Background: on a remote-controlled mower, the lift mechanism and the blade motor rise through an open space in the middle of the body. We need a cover for that space.

Lengths run rearwards from the front of the opening, heights from the ground, in mm.

- The opening is 338 long, between side walls 352 wide over their outsides and 209 high.
- In front, a lid with its top at 212 reaches 2 into the opening. Behind, a cover with its top at 182 starts at 335.8.
- Moving parts reach a height of 249. The machine may not exceed 300.
- Four M4 threads are in the side walls: at 27, height 200, and at 323, height 186.
- Fingers must stay out, while a cooling fan draws up to 38 m³/h through the cover.
- It meets branches, rain and clippings, and comes off for service.
- Yearly need: 500.

Air and finger protection together call for a perforated cover. Round 8 mm holes at 11 mm, staggered, open 48 % of the field and leave 3 mm webs. The top alone has over 1,000 equal holes, which suits a turret punch with one round tool. For 500 covers a year no dedicated press tool is needed.

The sheet is S355, 1 mm thick, with four edges bent down. The top stands at 260 mm, so its underside clears the moving parts by 10 mm. The flanks lap 18 mm over the outsides of the walls, where the four screws go in. The front and rear panels are 345 mm wide and end at the different heights of lid and rear cover.

The rear screws lie below the flank's edge, so each gets a small ear. Holes near the screws are left out, and all holes stay 2 mm clear of the bends. Powder coating follows.

The model, in CadQuery:

```python
"""Hood. y runs rearwards from a point 157 mm behind the front of the opening, z upwards from the ground; x = 0 is the middle."""

import math
import cadquery as cq

CLEAR = {3: 3.4, 4: 4.5, 5: 5.5, 6: 6.6, 8: 9}  # clearance holes
HALF, WALL = 176, 3  # middle to the outside of a side wall; its thickness
INNER = HALF - WALL
TOP = 212
HOOD_T, HOOD_R = 1, 1.5  # sheet; inside bend radius
HOOD_TOP, HOOD_FRONT, HOOD_REAR = 260, -160, 178
HOOD_HEM, HOOD_REAR_HEM = 191, 183  # lower edges of its sides and rear
HOOD_HALF, HOOD_END_HALF = HALF + HOOD_T, INNER - 0.5
HOOD_SCREWS, HOOD_EAR = ((-130, 200), (166, 186)), 9  # y and z; the rear screw sits in an ear
MESH_D, MESH_PITCH = 8, 11
MESH_ROW = MESH_PITCH * math.sin(math.radians(60))
MESH_MARGIN = 2  # holes keep this far from the bends
SIDES = (1, -1)

HOOD_KNEE = HOOD_T + HOOD_R
HOOD_MID, HOOD_LONG = (HOOD_FRONT + HOOD_REAR) / 2, (HOOD_REAR - HOOD_FRONT) / 2


def mesh_holes():
    """Hole centres of the hood's top (x, y), sides (y, z), front and rear (x, z); the rows run along the machine."""
    edge = MESH_D / 2 + MESH_MARGIN
    last_column = int((HOOD_HALF - HOOD_KNEE - edge + 0.01) / MESH_ROW)
    columns = range(-last_column, last_column + 1)
    last_station = int((HOOD_LONG - HOOD_KNEE - edge) / (MESH_PITCH / 2))
    stations = [HOOD_MID + j * MESH_PITCH / 2 for j in range(-last_station, last_station + 1)]
    first = HOOD_TOP - HOOD_KNEE - edge
    top = [(i * MESH_ROW, y) for i in columns for j, y in enumerate(stations) if (i + j) % 2 == 0]
    side = [
        (y, first - i * MESH_ROW)
        for i in range(int((first - HOOD_HEM - MESH_D / 2) / MESH_ROW) + 1)
        for j, y in enumerate(stations)
        if (i + j) % 2 == 0
    ]
    side = [p for p in side if all(math.dist(p, screw) > MESH_D for screw in HOOD_SCREWS)]
    ends = [
        [
            (i * MESH_ROW, first - j * MESH_PITCH / 2)
            for i in columns
            for j in range(int((first - hem - edge) / (MESH_PITCH / 2)) + 1)
            if (i + j) % 2
        ]
        for hem in (TOP, HOOD_REAR_HEM)
    ]
    return top, side, *ends


top, side, front, rear = mesh_holes()
x, y0, y1, z = HOOD_HALF - HOOD_KNEE, HOOD_FRONT + HOOD_KNEE, HOOD_REAR - HOOD_KNEE, HOOD_TOP - HOOD_KNEE
ear_y, ear_z = HOOD_SCREWS[1]
flank = [
    (y0 + 1, z),
    (y0 + 1, HOOD_HEM),
    (ear_y - HOOD_EAR, HOOD_HEM),
    (ear_y - HOOD_EAR, ear_z - 7),
    (y1 - 1, ear_z - 7),
    (y1 - 1, z),
]
bend_mid = HOOD_R + HOOD_T / 2  # bend axis to the middle of the sheet

hood = (
    cq.Workplane("XY", origin=(0, 0, HOOD_TOP))
    .moveTo(0, HOOD_MID)
    .rect(2 * x, y1 - y0)
    .pushPoints(top)
    .circle(MESH_D / 2)
    .extrude(-HOOD_T)
)

panels = cq.Workplane("XY")
for s in SIDES:
    panels.add(
        cq.Workplane("YZ", origin=(s * HALF, 0, 0))
        .polyline(flank)
        .close()
        .pushPoints(side)
        .circle(MESH_D / 2)
        .pushPoints(HOOD_SCREWS)
        .circle(CLEAR[4] / 2)
        .extrude(s * HOOD_T)
    )
    panels.add(
        cq.Workplane("XY", origin=(s * x, 0, z))
        .moveTo(s * bend_mid, HOOD_MID)
        .rect(HOOD_T, y1 - y0 - 2)
        .revolve(90, (0, 0, 0), (0, -s, 0))
    )
for s, y, hem, holes in ((-1, HOOD_FRONT, TOP, front), (1, HOOD_REAR, HOOD_REAR_HEM, rear)):
    w = HOOD_END_HALF
    panels.add(
        cq.Workplane("XZ", origin=(0, y, 0))
        .moveTo(0, (hem + z) / 2)
        .rect(2 * w, z - hem)
        .pushPoints(holes)
        .circle(MESH_D / 2)
        .extrude(s * HOOD_T)
    )
    panels.add(
        cq.Workplane("XY", origin=(0, y - s * HOOD_KNEE, z))
        .moveTo(0, s * bend_mid)
        .rect(2 * w, HOOD_T)
        .revolve(90, (0, 0, 0), (s, 0, 0))
    )

result = hood.union(panels)
```
